Packets travel upright in a narrow lane between two 3 mm steel walls. Something must close the lane's top, hold the walls apart, and keep packets from tipping and hands from reaching in.

- Datum: the point where the middles of the lane's two straight runs meet, and the belt's top.
- Lane: 23 mm wide. One run is 392 mm long. After a 45° turn the other goes 69.5 mm to a tunnel, where a pusher comes down.
- The walls' faces bend at a radius of 118 mm inside the turn and 60 mm outside it.
- Packets: 22 x 46 mm, 85 mm high. Leave them 4 mm.
- A door's lower edge passes 104 mm above the belt.
- M4 screws cross the lane at 70, 200, 345 and 378 mm along the long run, 95 mm above the belt.
- Wiped down; 40 a year.

One solid strip can do all of this if its outline is the lane itself. Routed from acetal plate, it copies both bends exactly, including the wider place in the turn, and the walls are drawn against its edges. That sets the width along the whole lane without separate spacers. Packets that touch it slide on.

It is 12 mm thick. The underside lies 89 mm above the belt, 4 mm over the packets, and the top lies at 101 mm, 3 mm under the door. The thickness also leaves room for cross holes: 4.5 mm in the middle of the edge, with 3.75 mm of material above and below.

The four holes are drilled after routing, square to the long run. The strip stops at the tunnel's mouth, so the pusher has its way free.

The model, in FreeCAD:

```python
"""Infeed cover. Spaces the walls, keeps the packets upright, and keeps hands out of the lane.

x = y = 0 is where the middles of the two runs meet, and the long run lies toward -y.
z = 0 is the middle of the strip's thickness, 95 mm above the belt.
"""

import math
import FreeCAD as App
import Part
from FreeCAD import Vector

PACKET = (22, 46, 85)
POCKETS = 8
STEP = 360 / POCKETS
TUNNEL = (PACKET[0] + 1, PACKET[1] + 1)
FEED_SIDE_T = 3
FEED_COVER_H = 12
FEED_END = -392
FEED_CORNER = 93
FEED_BEND_R = {-1: 60, 1: 115}
FEED_COVER_SCREW_Y = (-70, -200, -345, -378)
CLEAR = {3: 3.4, 4: 4.5, 5: 5.5, 6: 6.6, 8: 9, 10: 11, 12: 13.5}
EAST = Vector(1, 0, 0)

MOUTH_Y = -TUNNEL[1] / 2


def across_feed(spots, d, width=TUNNEL[0]):
    """Holes through a piece that lies between the infeed's walls or sides."""
    return [Part.makeCylinder(d / 2, width, Vector(-width / 2, y, z), EAST) for y, z in spots]


def lane_edge(x):
    """A line x beside the lane's middle, from the tunnel's mouth back round the bend."""
    turn = App.Rotation(Vector(0, 0, 1), -STEP)
    return [
        turn.multVec(Vector(x, FEED_CORNER + MOUTH_Y, 0)),
        Vector(x, -x * math.tan(math.radians(STEP / 2)), 0),
        Vector(x, FEED_END, 0),
    ]


left = lane_edge(-TUNNEL[0] / 2)
right = lane_edge(TUNNEL[0] / 2)
points = left + right[::-1]
profile = Part.Face(Part.makePolygon(points + points[:1]))
profile.translate(Vector(0, 0, -FEED_COVER_H / 2))
part = profile.extrude(Vector(0, 0, FEED_COVER_H))

for corner, radius in ((left[1], FEED_BEND_R[-1]), (right[1], FEED_BEND_R[1] + FEED_SIDE_T)):
    bend = [e for e in part.Edges if e.CenterOfMass.distanceToPoint(corner) < 0.01]
    part = part.makeFillet(radius, bend)

part = part.cut(across_feed([(y, 0) for y in FEED_COVER_SCREW_Y], CLEAR[4]))

result = part
Part.show(result)
```
